Design the wheel that drives a mower's rubber track. The track has a pitch of 60 mm, measured at steel cords that lie 6 mm from its inner face. Its pockets are 28 mm long, 18 mm wide and 11.5 mm deep, between two rows of guide lugs about 21 mm apart. The shaft reaches 100 rpm, at which the track should run at about 4 km/h, and gives up to 89 N·m. The wheel sits on a hub with a 40 mm spigot and an 80 mm flange that has four M8 threads on a 60 mm circle. It runs in mud and grit; 1,000 are built a year.

At 100 rpm, 4 km/h is 667 mm a turn, or 11 pitches of 60 mm. Eleven teeth put the cords at 105 mm radius, so the rim that carries the track's inner face has a radius of 99 mm.

A flat disc is enough, laser cut from 12 mm S355 and powder coated, with its bolt holes drilled. Twelve millimetres leaves 3 mm each side in the pockets and just over 4 mm to the guide lugs. The teeth are 24 mm wide at the rim, 4 mm less than the pocket, and taper to 14 mm so that they enter and leave freely. They stand 10 mm high and stay off the pocket's floor. Peak torque is 848 N at the cords. Even on one tooth's tip that bends its root with only about 7 MPa.

The 40.3 mm bore centres on the spigot, and four windows take out weight.

The part in CadQuery (millimetres):

```python
"""Sprocket. A tooth points to +y."""

import math
import cadquery as cq

PITCH = 60
CORD = 6
TEETH, TOOTH_H = 11, 12
SPROCKET_R = TEETH * PITCH / (2 * math.pi) - CORD
DISC_T = 12
DRIVE_PILOT = 40
DRIVE_PCD = 60

tip = SPROCKET_R + TOOTH_H - 2

part = (
    cq.Workplane("XY")
    .circle(SPROCKET_R)
    .circle((DRIVE_PILOT + 0.3) / 2)
    .polarArray(DRIVE_PCD / 2, 0, 360, 4)
    .circle(9 / 2)
    .extrude(DISC_T / 2, both=True)
)

tooth = (
    cq.Workplane("XY")
    .polyline([(-14, SPROCKET_R - 4), (14, SPROCKET_R - 4), (7, tip), (-7, tip)])
    .close()
    .extrude(DISC_T / 2, both=True)
    .edges("|Z and >Y")
    .fillet(3)
)
for k in range(TEETH):
    part = part.union(tooth.rotate((0, 0, 0), (0, 0, 1), k * 360 / TEETH))

window = (
    cq.Workplane("XY")
    .polyline([(50, -14), (76, -38), (88, 0), (76, 38), (50, 14)])
    .close()
    .extrude(DISC_T, both=True)
    .edges("|Z and (not >X)")
    .fillet(8)
    .edges("|Z and >X")
    .fillet(40)
)
window = cq.Workplane(obj=window.val().scale(0.94))
for k in range(4):
    part = part.cut(window.rotate((0, 0, 0), (0, 0, 1), 45 + k * 90))

result = part
```
